In a pool robot with a flooded hull, this part makes the pump draw only through the floor slot and the filter, at up to 0.1 bar suction. Measure x from the middle, y rearward from midway between the axles and z from the chassis floor's upper face. The floor has a 230 × 30 mm slot at y −54, 8.6 mm screw posts 10 mm high at (±90, −83) and (±100, −10), and 14 mm drain holes at x ±25, ±50, ±75, y 20, with flaps beneath that let water out and none in. The lift-out canister, centred at y −31, is 232 × 126 mm at z 195 and narrows by 3.5° a side to its foot at z 23, with a 94.6 × 30.6 mm inlet at (30, −54); its 244 × 138 mm skirt rests at z 185. Behind it the motor block's flat roof, z 121, y 47 to 146, carries the pump in an 82 mm tower at y 102, under a deck at z 198; the block's flange reaches forward to y 35 at z 91 to 98.5. A 3 mm guard plate stands upright across the way at y 41.3 to 44.3. Make 60,000 a year.

One glass-filled PP moulding with 2.2 mm walls replaces a string of joints that could each leak. Its front is a well round the canister with a ledge for the skirt at z 185. The gap to the canister grows from about 4 mm at the top to 11 mm at the sides of its foot, so filtered water can run round and back.

In the well, under the canister, a funnel narrows from the slot to 90 × 26 mm and ends in a spigot that stands 10 mm into the canister's inlet, with 0.35 mm free a side so the canister drops in. Through that gap, some 80 mm² against the spigot's 2,200, a little water gets past the filter with grains up to 0.5 mm, and more as the mesh clogs: a canister that sits to one side leaves 0.7 mm at the other, and 0.5 mm is free between its foot and the funnel. So the pump does not yet draw only through the filter; the canister's inlet must get a soft lip that closes on the spigot.

To the rear the well opens into a bay, 195 mm wide at its rim, that sits on the motor block's roof and uses it as its floor. Two low ribs hold the guard's foot. Sockets fit over the four posts, and six holes continue the floor's drains. The outside is widest at the rim, so the mould parts there in one plane.

The part in build123d (millimetres):

```python
"""Filter housing. Shuts the pump's intake off from the open hull: a funnel from the slot, a well with the canister's seat, and a bay between motor block and deck. Here the chassis floor's upper face is at z = 17."""

import math
from build123d import *

ADD = Mode.ADD
CUT = Mode.SUBTRACT
INSIDE = -1
WALL = 2.5  # of the mouldings, where no other is named
DRAFT = 1
TAPER = 0.6
CLEAR = 4.3
BOSS = 8.6
PUMP_Y = 102
HULL = 3
FLOOR_Z = 14
SLOT = (230, 30, -54)  # width, length and middle of the suction opening
THROAT = (90, 26, 30)  # width, length and x of the way into the canister
HOUSING_SCREWS = [(s * x, y) for x, y in ((90, -83), (100, -10)) for s in (-1, 1)]
HOUSING_WALL, HOUSING_RIM, REAR_RAKE, BAY_HALF, BAY_REAR = 2.2, 206, 2.4, 96.8, 145.6
DRAIN_Y = 20
DRAIN_D = 14
DRAINS = (25, 50, 75)
BLOCK_FRONT = 50
BLOCK = 3
BOX_TOP = 135
TOWER_R = 38
GUARD_Y = 41.3
GUARD_T = 3
GUIDE_Z = 215
CAN_Y, CAN_W, CAN_L, CAN_R = -31, 232, 126, 22  # the fine basket, at its rim
CAN_FOOT = 40
CAN_SEAT, CAN_SKIRT = 202, 6  # the foot of the top's skirt, and how far it stands out


def rounded(width, length, radius, x=0, y=0):
    with BuildSketch() as outline:
        with Locations((x, y)):
            RectangleRounded(width, length, radius)
    return outline.sketch


def polygon(points, radius=0):
    clockwise = sum(Vector(a).cross(Vector(b)).Z for a, b in zip(points, [*points[1:], points[0]])) < 0
    with BuildSketch() as outline:
        with BuildLine():
            Polyline(*(points[::-1] if clockwise else points), close=True)
        make_face()
        if radius:
            fillet(outline.vertices(), radius)
    return outline.sketch


def drafted(outline, start, end, draft=DRAFT, on=Plane.XY):
    """The outline, true to size at start, extruded along the plane's normal to end; it narrows by the draft."""
    face, height = outline.face(), abs(end - start)
    if draft < 0:
        return drafted(Face(face.outer_wire().offset_2d(lean(height, -draft), Kind.INTERSECTION)), end, start, -draft, on)
    face = face if face.normal_at().Z > 0 else -face
    solid = Solid.extrude_taper(face, (0, 0, height), draft) if draft else Solid.extrude(face, (0, 0, height))
    return on.offset(start) * (solid if end > start else solid.mirror(Plane.XY))


def pad(outline, start, end, draft=DRAFT, on=Plane.XY, mode=ADD):
    add(drafted(outline, start, end, draft, on), mode=mode)


def pegs(spots, d, start, end, draft=DRAFT, on=Plane.XY):
    """Round pegs of diameter d at start, narrowing toward end."""
    tip = d / 2 - abs(end - start) * math.tan(math.radians(draft))
    places = [Plane(on.from_local_coords((x, y, start)), on.x_dir, on.z_dir * math.copysign(1, end - start)) for x, y, *_ in spots]
    return [Solid.make_cone(d / 2, tip, abs(end - start), p) if draft else Solid.make_cylinder(d / 2, abs(end - start), p) for p in places]


def boss(spots, d, start, end, draft=DRAFT, on=Plane.XY):
    add(pegs(spots, d, start, end, draft, on))


def bore(spots, d, start, end, draft=0, on=Plane.XY):
    add(pegs(spots, d, start, end, draft, on), mode=CUT)


def sharp(part, way):
    """The sharp edges of a part: its INSIDE or its OUTSIDE corners."""
    sides = {}
    for face in part.faces():
        for edge in face.edges():
            sides.setdefault(edge, []).append(face)
    return ShapeList(e for e, (a, *b) in sides.items() if b and way * a.normal_at(e @ 0.5).cross(b[0].normal_at(e @ 0.5)).dot(e % 0.5) > 0.4)


def level(edges, *heights, axis=Axis.Z):
    """Those of the edges that lie flat at one of these heights along the axis."""
    return ShapeList(e for e in edges if any(all(abs((e @ t).dot(axis.direction) - h) < 0.01 for t in (0, 0.3, 1)) for h in heights))


def turned(profile, at=(0, 0), mode=ADD):
    """A profile of (radius, z), revolved about an upright axis."""
    revolve(Plane.XZ.shift_origin((at[0], 0, 0)).offset(-at[1]) * polygon(profile), Axis((*at, 0), (0, 0, 1)), mode=mode)


def both(spots):
    return [(s * x, *rest) for x, *rest in spots for s in (-1, 1)]


def lean(height, draft=DRAFT):
    return height * math.tan(math.radians(draft))


def basket_outline(inset):
    return rounded(CAN_W - 2 * inset, CAN_L - 2 * inset, CAN_R - min(inset, 7), 0, CAN_Y)


floor, (slot_w, slot_l, y), (w, l, x), t = FLOOR_Z + HULL, SLOT, THROAT, HOUSING_WALL
seat, bay_foot, shoulder = floor + 10, BOX_TOP + BLOCK, CAN_FOOT - 0.5

def funnel(grown):
    top = shoulder - (0 if grown else 2.4)
    loft([Pos(0, 0, floor) * rounded(slot_w + 2 * grown, slot_l + 2 * grown, 6 + grown, 0, y), Pos(0, 0, floor + 3 + grown) * rounded(slot_w - 0.4 + 2 * grown, slot_l - 0.4 + 2 * grown, 6 + grown, 0, y),
          Pos(0, 0, top) * rounded(w + 3.6 * grown, l + 2 * grown, 6 + grown, x, y)], ruled=True, mode=ADD if grown else CUT)

def tub(depth):
    drop = CAN_SEAT - floor - depth
    inset, rake = depth - CAN_SKIRT + lean(drop), lean(drop, REAR_RAKE) - lean(drop)
    with BuildPart(mode=Mode.PRIVATE) as hollow:
        loft([Pos(0, 0, floor + depth) * rounded(CAN_W - 2 * inset, CAN_L - 2 * inset - rake, CAN_R - inset, 0, CAN_Y - rake / 2),
              Pos(0, 0, CAN_SEAT) * basket_outline(depth - CAN_SKIRT)], ruled=True)
        if depth:
            fillet(level(hollow.edges(), floor + depth), t / 2)
    add(hollow.part, mode=CUT if depth else ADD)

def bay(depth, front):
    return rounded(2 * (BAY_HALF - depth), BAY_REAR - depth - front, 8 - depth, 0, (BAY_REAR - depth + front) / 2)
with BuildPart() as housing:
    tub(0)
    pad(basket_outline(-CAN_SKIRT - 2.4), HOUSING_RIM, CAN_SEAT - t)
    for end in (bay_foot, GUIDE_Z):  # widest at the rim, so that the mould parts in one plane
        pad(bay(-lean(HOUSING_RIM - bay_foot, TAPER), 15), HOUSING_RIM, end, TAPER)
    fillet(sharp(housing.part, INSIDE).filter_by_position(Axis.Z, bay_foot - 1, CAN_SEAT - 2 * t), t / 2)
    tub(t)
    pad(basket_outline(-CAN_SKIRT - 0.4), CAN_SEAT, GUIDE_Z + 1, -DRAFT, mode=CUT)
    pad(bay(t, 10), bay_foot + t, GUIDE_Z + 1, -TAPER, mode=CUT)
    pad(bay(t + 0.1, BLOCK_FRONT + 2), bay_foot, bay_foot + t, 0, mode=CUT)
    for side in (GUARD_Y - 1.2, GUARD_Y + GUARD_T + 1.2):  # groove for the intake guard
        pad(rounded(2 * BAY_HALF - 20, 2, 0.3, 0, side), bay_foot + t, bay_foot + t + 3, 0)
    turned([(0, bay_foot), (TOWER_R + BLOCK + 1.6, bay_foot), (TOWER_R + BLOCK, bay_foot + 1.6), (0, bay_foot + 1.6)], (0, PUMP_Y), CUT)  # clears the radius at the foot of the pump's tower
    with BuildPart(mode=ADD) as foot:
        pad(rounded(slot_w + 3 * WALL - 0.1, slot_l + 3 * WALL, 6 + 1.5 * WALL, 0, y), floor, floor + t, 0)
        funnel(WALL)
        fillet(level(sharp(foot.part, INSIDE), floor + t), t / 2)
    pad(rounded(w + 4, l + 4, 8, x, y), shoulder - 1, CAN_FOOT + 10, 2)  # spigot into the canister
    boss(HOUSING_SCREWS, BOSS + 5.2, floor + 1, seat + WALL)
    fillet(level(sharp(housing.part, INSIDE), floor + t).filter_by(GeomType.CIRCLE), t / 2)
    funnel(0)
    pad(rounded(w - 0.2, l - 0.2, 6, x, y), shoulder - 3, CAN_FOOT + 10, 2, mode=CUT)
    bore(HOUSING_SCREWS, BOSS + 0.5, floor, seat, DRAFT)
    bore(HOUSING_SCREWS, CLEAR, seat, seat + WALL)
    bore(both([(a, DRAIN_Y) for a in DRAINS]), DRAIN_D, floor, floor + t)

result = housing.part
```
